- What it does: closes the back of a toy rover's hollow base, carries the rear wheels and completes the waist bearing.
- Datum: floor under the waist axis; x across, y rearward, z up, in mm.
- Front half: the seam is upright at y 0 above z 32.7, then slopes down and forward, 34° from upright. Four spigots, 4.05 across and 2 long, stand out of it at x ±12.2, z 35 and x ±5.9, z 16. Each has a pilot for a 2 × 8 tapping screw with a 3.8 head.
- Waist post: 9 across from z 45 down; flange 11.6 across, z 38.5 to 36.7; O-ring 6 × 1.5 at z 35.7, wanted friction 20 to 60 mN m. The post ends at z 33.9 with a gate mark.
- Rear axle: 2 mm wire, knurled to 2.1 at its ends, at y 13.5, z 9.2. Wheels 18.4 across, inner faces at x ±3.8, hub faces at x ±5.8, in openings 8.2 across.
- Loads: 70 N pull on the post, 35 N on each wheel.
- Indoor play; 50,000 a year.

With the wheels only 7.6 mm apart, the axle needs a narrow carrier. I make it a hollow tail, 6.4 mm wide with 1.3 mm walls, in one ABS moulding with the shell.

Bearing bosses of 4.8 mm reach out to x ±5.5, which gives 11 mm of span; 0.2 mm of play then lets the axle rock about one degree. Side cores form them. A low pad under the belly reaches below the bosses, so that the mould draws past them.

At the waist, the half bores are 9.2 mm for the post and 8.4 mm for the ring, which is squeezed by 0.3 mm. A recess leaves 0.5 mm under the post's end, so its gate mark can't rub.

The four spigots enter matching seats. Behind each is a 1.5 mm floor for the screw head and a 4.4 mm well that hides it.

The part in build123d (millimetres):

```python
"""Base rear."""

import collections
import functools
import math
from build123d import *

WALL = 1.5
RIB = 1.2
DRAFT = 1.0
RELIEF = 0.4  # how far the waist bore's tool stands above the deck
FAR = 60  # through all
SCREW_L = 8
SCREW_HOLE_D = 2.3
BOSS_D = 4.2
WELL_D = 4.4
WELL_BOSS_D = 6.8
SPIGOT_L = 2
WELL_L = 2
LEAD = 0.3  # lead-in chamfers
JOINT_PLAY, END_PLAY = 0.2, 0.15  # on the diameter; at each end
Peg = collections.namedtuple("Peg", "d grip flange_d flange_t squeeze")  # grip: from the seat to the face that holds the flange
POST = Peg(9, 6.2, 11.6, 1.8, 0.3)  # waist: about 40 mN m
PEG_ROOT_R = 0.5
PEG_RIB = 1.6
RING_D, RING_CORD = 6, 1.5  # O-ring 6 x 1.5, EPDM 70 Shore A
RING_GROOVE_W, RING_LIP_D, RING_LIP_T, RING_ENTRY = 2, 7.4, 0.8, 15  # entry: degrees of the bore that are eased at the seam
AXLE_HOLE_D = 2.2
WHEEL_PLAY = 0.3
HUB_SINK = 2
FRONT_R = 11.5
REAR_Y = 13.5
REAR_R = 9.2
REAR_X = 3.8
SLOPE, SLAB_R, SLAB_TOP_Z, SLAB_LOW_Z = 34, 5.3, 36.2, 9
NOSE_HALF, CHEEK_T, NOSE_ROLL_Z, NOSE_Z, BASE_EDGE_R = 10, 1.5, 12.4, 7.2, 0.6
WING_HALF, WING_Y, WING_Z = 16.4, -10.1, 23.6
KNEE_Z = 32.7  # the seam is upright above this and follows the slope below
TURRET = (19.2, 16.8, 7.4, 32.5, 42.3)  # width, depth, corner radius, bottom, top
COLLAR = (16.6, 14.2, 6.4, 41, 45)
TURRET_TAPER, TURRET_EDGE_R = 4, 0.8
DECK_Z = COLLAR[4]
STUD_D, STUD_H, STUD_EDGE_R = 6, 1.3, 0.5  # boss on the right wing
REAR_BOSS_D = 4.8
TEETH, TOOTH_PITCH, TOOTH_R, TOOTH_Z, TOOTH_Y = 5, 3.1, 1, 7.5, (-20.3, -15.4)
TAIL_HALF, TAIL_TOP, TAIL_Z, TAIL_R, TAIL_WALL = 3.2, (6.5, 34), 6.3, 2.6, 1.3
WING_SCREWS, NOSE_SCREWS = (12.2, 35), (5.9, 16)  # x, z: one pair at the waist, one that ties the two axles
SCREW_PAD_L, NOSE_RIB = 4, 1
DECK_T, THRUST_RIB, THRUST_RIB_HALF, RING_RIB_HALF = 1.8, 2.2, 8.6, 6.5  # the walls round the waist post
POST_ROOM = 0.5  # under and round the post's end, which carries a gate mark


def tan(degrees):
    return math.tan(math.radians(degrees))


def sin(degrees):
    return math.sin(math.radians(degrees))


def cos(degrees):
    return math.cos(math.radians(degrees))


def both_sides(points):
    """A symmetric outline from its right half."""
    return points + [(-x, *rest) for x, *rest in reversed(points) if x]


def rod(start, end, radius):
    """A round-ended rod between two points."""
    way = Vector(end) - Vector(start)
    place = Plane(origin=start, z_dir=way)
    with BuildPart() as solid:
        with BuildSketch(Plane(start, place.z_dir, place.y_dir)):
            with Locations((way.length / 2, 0)):
                SlotCenterToCenter(way.length, 2 * radius)
            split(bisect_by=Plane.XZ)
        revolve(axis=Axis(start, way))
    return solid.part


def turned(profile, axis=Axis.Z, plane=Plane.XZ, rounds=()):
    """A solid of revolution; rounds are (corner, radius)."""
    with BuildPart() as solid:
        with BuildSketch(plane) as section:
            Polygon(*profile, align=None)
            for corner, radius in rounds:
                fillet(section.vertices().sort_by_distance(profile[corner])[0], radius)
        revolve(axis=axis)
    return solid.part


def drafted(outline, plane, length, taper=DRAFT):
    """An outline drawn out from a plane. Its walls lean in by taper, or out if that is negative."""
    way = plane.z_dir * math.copysign(1, length)
    with BuildPart() as solids:
        for face in outline.faces():
            with BuildPart() as solid:
                extrude(plane * face, amount=abs(length), dir=way)
                draft(solid.faces() - solid.faces().filter_by(plane), Plane(plane.origin, z_dir=way), taper)
    return solids.part


def polygon(points, corner_r=0):
    with BuildSketch() as outline:
        Polygon(*points, align=None)
        if corner_r:
            fillet(outline.vertices(), corner_r)
    return outline.sketch


def oblong(a0, a1, b0, b1):
    return [(a0, b0), (a1, b0), (a1, b1), (a0, b1)]


def posts(spots, diameter, length, plane=Plane.XZ, taper=DRAFT / 2):
    """Drafted round posts, or the tools for such holes, standing on the plane."""
    with BuildSketch() as circles:
        with Locations(*spots):
            Circle(diameter / 2)
    return drafted(circles.sketch, plane, length, taper)


def pair(x, z):
    return [(-x, z), (x, z)]


def ring_depth(size):
    """From a peg's root to the middle of its groove."""
    return size.grip + 2 * END_PLAY + size.flange_t + RING_GROOVE_W / 2


def peg_length(size):
    return ring_depth(size) + RING_GROOVE_W / 2 + RING_LIP_T


def ring_rib(size):
    """From a peg's seat to the two faces of the rib that squeezes its ring."""
    near = size.grip + END_PLAY + size.flange_t + LEAD
    return near, near + PEG_RIB


def peg_bores(size):
    """The tools for a peg's bores under its seat at z = 0, and for its ring's, which is eased at the seam so that the shells don't nip the ring."""
    r, ring, (near, far) = (size.d + JOINT_PLAY) / 2, RING_D / 2 + RING_CORD - size.squeeze, ring_rib(size)
    journal = turned([(0, RELIEF), (r + PEG_ROOT_R, RELIEF), (r + PEG_ROOT_R, 0), (r, -PEG_ROOT_R), (r, -size.grip - LEAD), (0, -size.grip - LEAD)])
    x, y = (ring - 0.01) * cos(RING_ENTRY), (ring - 0.01) * sin(RING_ENTRY)
    with BuildPart() as bore:
        with BuildSketch(Plane.XY.offset(LEAD - near)):
            Circle(ring)
            Polygon(*both_sides([(x, -y), (ring + LEAD, 0), (x, y)]), align=None)
        extrude(amount=near - far - 2 * LEAD)
    return [Rot(0, 0, 90) * journal, bore.part]


def screw_wells(spots, way, seam=0):
    """The tools for the stepped screw holes of a shell that lies toward way: a spigot's seat, a floor and a well."""
    r, floor, depth = BOSS_D / 2, SPIGOT_L + WALL, 1.5 * SCREW_L
    well = turned([(0, -SPIGOT_L), (r + 2 * SPIGOT_L * tan(DRAFT / 2), -SPIGOT_L), (r, SPIGOT_L), (SCREW_HOLE_D / 2, SPIGOT_L), (SCREW_HOLE_D / 2, floor),
                   (WELL_D / 2, floor), (WELL_D / 2 + depth * tan(DRAFT), depth), (0, depth)])
    return [Pos(x, seam, z) * Rot(-90 * way, 0, 0) * well for x, z in spots]


FRONT, BACK = -1, 1
SLAB_L = (SLAB_TOP_Z - SLAB_LOW_Z) / cos(SLOPE)
SLAB_LOW_Y = -SLAB_L * sin(SLOPE)
SLAB_FACE = Plane((0, -SLAB_R * cos(SLOPE), SLAB_TOP_Z + SLAB_R * sin(SLOPE)), (1, 0, 0), (0, -cos(SLOPE), sin(SLOPE)))
BASE_SCREWS = [(WING_SCREWS, WING_HALF), (NOSE_SCREWS, NOSE_HALF)]  # each pair, with the half width of the base there


def seam_y(z):
    return min(0, max(SLAB_LOW_Y, (z - KNEE_Z) * tan(SLOPE)))


def beyond_seam(side, reach=FAR):
    """All that lies on one side of the base's seam."""
    seam = [(seam_y(z), z) for z in (reach, KNEE_Z, KNEE_Z + SLAB_LOW_Y / tan(SLOPE), -reach)]
    with BuildPart() as solid:
        with BuildSketch(Plane.YZ):
            Polygon(*seam, (side * reach, -reach), (side * reach, reach), align=None)
        extrude(amount=reach, both=True)
    return solid.part


def slab_outline(inset):
    """The slab from the side, as the cheeks show it."""
    with BuildSketch() as outline:
        with Locations((SLAB_LOW_Y / 2, (SLAB_TOP_Z + SLAB_LOW_Z) / 2)):
            SlotCenterToCenter(SLAB_L, 2 * (SLAB_R - inset), rotation=90 - SLOPE)
    return outline.sketch


def slab_top(inset):
    """The round top of the slab from back to front, and where its front and back faces cross a height."""
    r, top, out = SLAB_R - inset, Vector(0, SLAB_TOP_Z), Vector(-cos(SLOPE), sin(SLOPE))
    return (top - out * r, top + Vector(0, r), top + out * r), lambda side, z: Vector((z - SLAB_TOP_Z) * tan(SLOPE) + side * r / cos(SLOPE), z)


def wing_outline(inset, side):
    """The wide upper block: the slab's top, cut off upright in front and nearly level below."""
    crown, face = slab_top(inset)
    y, z, rise = WING_Y + inset, WING_Z + inset, side * 4 * tan(DRAFT)
    crease_z = SLAB_TOP_Z + (y + (SLAB_R - inset) / cos(SLOPE)) / tan(SLOPE)
    with BuildSketch() as outline:
        with BuildLine():
            ThreePointArc(*crown)
            Polyline(crown[2], face(FRONT, crease_z), (y, z - rise), face(BACK, z + rise), crown[0])
        make_face()
        if not inset:
            fillet(outline.vertices().filter_by(lambda v: v.Y < crease_z + 1), BASE_EDGE_R + 0.2)
    return outline.sketch


def nose_outline(inset, side):
    """The slab between its cheeks: the slope rolls under into a flat belly."""
    crown, face = slab_top(inset)
    z, start = NOSE_Z + inset, face(FRONT, NOSE_ROLL_Z - inset * sin(SLOPE))
    roll = (start.Y - z) / (1 + sin(SLOPE))
    belly = Vector(start.X + roll * cos(SLOPE), z)
    with BuildSketch() as outline:
        with BuildLine():
            ThreePointArc(*crown)
            Line(crown[2], start)
            TangentArc(start, belly, tangent=start - crown[2])
            Polyline(belly, face(BACK, z + side * 7 * tan(DRAFT)), crown[0])
        make_face()
    return outline.sketch


def slab(outline, half, side, edge_r=0):
    """An outline drawn out to both sides, with flanks that lean in from the seam."""
    away = SLAB_FACE.z_dir * -side
    with BuildPart() as solid:
        extrude(Plane.YZ * outline, amount=half + 1, both=True)
        for s in (-1, 1):
            split(bisect_by=Plane((s * half, 0, KNEE_Z), z_dir=Vector(s, 0, 0) + away * tan(DRAFT)), keep=Keep.BOTTOM)
        if edge_r:
            flanks = solid.faces().sort_by(Axis.X)
            fillet(flanks[0].edges() + flanks[-1].edges(), edge_r)
    return solid.part


def turret(width, depth, corner, bottom, top, side, edge_r=0):
    """One step of the waist turret; its top and bottom lean in from the seam."""
    with BuildSketch() as outline:
        RectangleRounded(width, depth, corner)
    with BuildPart() as solid:
        add(drafted(outline.sketch, Plane.XY.offset(bottom - 1), top - bottom + 2, TURRET_TAPER))
        for z, way in ((top, 1), (bottom, -1)):
            split(bisect_by=Plane((0, 0, z), z_dir=(0, side * tan(DRAFT), way)), keep=Keep.BOTTOM)
        if edge_r:
            fillet(solid.faces().sort_by(Axis.Z)[-1].edges(), edge_r)
    return solid.part


def tail(inset):
    """The narrow hollow tail that carries the rear axle."""
    root_y, draft = seam_y(TAIL_Z) - 1, tan(DRAFT * 0.6)
    end_y = REAR_Y + TAIL_R + 2
    with BuildPart() as solid:
        with BuildSketch(Plane.YZ) as outline:
            Polygon((root_y, TAIL_Z), (end_y, TAIL_Z + (end_y - root_y) * draft), TAIL_TOP, (-TAIL_R, TAIL_TOP[1] + 1), align=None)
            fillet(outline.vertices().sort_by(Axis.X)[-1], TAIL_R)
            if inset:
                offset(amount=-inset)
                Polygon((root_y - 5, TAIL_Z + inset), (root_y + 5, TAIL_Z + inset + 5 * draft), (0, KNEE_Z - 1), (root_y - 5, KNEE_Z - 1), align=None)
        extrude(amount=TAIL_HALF + 1, both=True)
        for s in (-1, 1):
            split(bisect_by=Plane((s * (TAIL_HALF - inset), REAR_Y, 0), z_dir=(s, draft, 0)), keep=Keep.BOTTOM)
        if inset:
            split(bisect_by=Plane((0, 0, TURRET[3]), z_dir=(0, draft, 1)), keep=Keep.BOTTOM)
    return solid.part


def belly_pad():
    """A low pad under the belly at the tail's root. It reaches below the rear axle's bosses, so that the mould draws past them."""
    _, face = slab_top(0)
    low, high = REAR_R - REAR_BOSS_D / 2 - END_PLAY, NOSE_Z + WALL / 2
    return polygon([(SLAB_LOW_Y - 1, low - WALL * 3 * tan(DRAFT)), tuple(face(BACK, low)), tuple(face(BACK, high)), (SLAB_LOW_Y - 1, high)])


def base_skin(side):
    with BuildPart() as skin:
        add(slab(slab_outline(0), NOSE_HALF, side, BASE_EDGE_R))
        with BuildPart(mode=Mode.SUBTRACT):  # the arch between the cheeks
            add(slab(slab_outline(-1), NOSE_HALF - CHEEK_T, -side))
            extrude(Plane.YZ * nose_outline(0, side), amount=NOSE_HALF, both=True, mode=Mode.SUBTRACT)
            split(bisect_by=Plane.XY.offset(FRONT_R + 1), keep=Keep.BOTTOM)
        add(slab(wing_outline(0, side), WING_HALF, side, BASE_EDGE_R))
        add(turret(*TURRET, side, TURRET_EDGE_R))
        add(turret(*COLLAR, side, TURRET_EDGE_R))
        for x, _ in spread(TEETH, TOOTH_PITCH):
            add(rod((x, TOOTH_Y[0], TOOTH_Z), (x, TOOTH_Y[1], TOOTH_Z), TOOTH_R))
        stud = [(0, -1), (STUD_D / 2, -1), (STUD_D / 2, 0), (STUD_D / 2 - STUD_EDGE_R, STUD_H), (0, STUD_H - 0.1)]
        add(Pos(-WING_HALF, 0, SLAB_TOP_Z) * Rot(0, -90, 0) * turned(stud, rounds=[(3, STUD_EDGE_R)]))
    return skin.part


def spread(count, pitch):
    return [((k - (count - 1) / 2) * pitch, 0) for k in range(count)]


def base_room(side):
    """The inside of the base, less the rib that holds the post's flange and the rib round its ring."""
    rib_z, (near, far) = DECK_Z - POST.grip, ring_rib(POST)
    with BuildPart() as room:
        add(slab(nose_outline(WALL, side), NOSE_HALF - WALL, side))
        add(slab(wing_outline(WALL, side), WING_HALF - WALL, side))
        add(turret(TURRET[0] - 2 * WALL, TURRET[1] - 2 * WALL, TURRET[2] - WALL, TURRET[3] + RIB, rib_z + 1, side))
        for half, low, high in ((THRUST_RIB_HALF, rib_z, rib_z + THRUST_RIB), (RING_RIB_HALF, DECK_Z - far, DECK_Z - near)):
            add(drafted(polygon(oblong(-half, half, low, high)), Plane.XZ.offset(side), -side * TURRET[1], -DRAFT / 2), mode=Mode.SUBTRACT)
        add(turret(COLLAR[0] - 2 * WALL, COLLAR[1] - 2 * WALL, COLLAR[2] - WALL, rib_z + THRUST_RIB, DECK_Z - DECK_T, side))
    return room.part


def post_recess():
    """The tool for the recess in the turret's floor, which keeps it clear of the waist post's end."""
    r, end = RING_LIP_D / 2 + POST_ROOM, DECK_Z - peg_length(POST)
    floor = end - POST_ROOM
    return Rot(0, 0, -90) * turned([(0, floor - r * tan(DRAFT)), (r, floor), (r, end), (0, end)])


def screw_pads(spot, half, side):
    """A pair of screw bosses, from the seam to the wall and joined fully to the side walls."""
    x, z = spot
    with BuildSketch() as outline:
        with Locations(*pair(x + SCREW_PAD_L / 2, z)):
            SlotCenterToCenter(SCREW_PAD_L, BOSS_D if side == FRONT else WELL_BOSS_D)
        if side == FRONT and spot == NOSE_SCREWS:  # a rib between them ties the front axle's two walls
            with Locations((0, z)):
                Rectangle(2 * x, NOSE_RIB)
    with BuildPart() as pads:
        add(drafted(outline.sketch, Plane.XZ.offset(side * 2 * WALL - seam_y(z)), -side * 3 * SLAB_R, -DRAFT / 2))
        add(slab(slab_outline(WALL / 2), half - WALL / 2, side), mode=Mode.INTERSECT)
        add(beyond_seam(-side), mode=Mode.SUBTRACT)
    return pads.part


def axle_bosses(y, z, diameter, wall_x, wheel_x):
    """Two bearing bosses that reach from the walls to the wheels' hubs."""
    length = 1 + wheel_x + HUB_SINK - WHEEL_PLAY - wall_x
    return [posts([(0, 0)], diameter, length, Plane((s * (wall_x - 1), y, z), z_dir=(s, 0, 0))) for s in (-1, 1)]


def axle_hole(y, z, wheel_x):
    """The tool for both bearings of an axle, with a lead-in at each mouth."""
    r, end = AXLE_HOLE_D / 2, wheel_x + HUB_SINK - WHEEL_PLAY
    half = [(r, end - LEAD), (r + 2 * LEAD, end + LEAD), (0, end + LEAD)]
    return Pos(0, y, z) * Rot(0, 90, 0) * turned(half + [(a, -b) for a, b in reversed(half)])


@functools.cache
def make_base_rear():
    with BuildPart() as part:
        add(base_skin(BACK))
        add(tail(0))
        add(axle_bosses(REAR_Y, REAR_R, REAR_BOSS_D, TAIL_HALF, REAR_X))
        add(slab(belly_pad(), REAR_X + HUB_SINK, BACK))
        for spot, _ in BASE_SCREWS:  # collars round the screws' heads
            add(posts(pair(*spot), WELL_BOSS_D - LEAD, -WALL - WELL_L - SPIGOT_L, Plane.XZ.offset(-seam_y(spot[1]))))
        add(beyond_seam(FRONT), mode=Mode.SUBTRACT)
        add(base_room(BACK), mode=Mode.SUBTRACT)
        add(tail(TAIL_WALL), mode=Mode.SUBTRACT)
        add(post_recess(), mode=Mode.SUBTRACT)
        for spot, half in BASE_SCREWS:
            add(screw_pads(spot, half, BACK))
            add(screw_wells(pair(*spot), BACK, seam_y(spot[1])), mode=Mode.SUBTRACT)
        add([Pos(0, 0, DECK_Z) * bore for bore in peg_bores(POST)], mode=Mode.SUBTRACT)
        add(axle_hole(REAR_Y, REAR_R, REAR_X), mode=Mode.SUBTRACT)
    return part.part


result = make_base_rear()
```
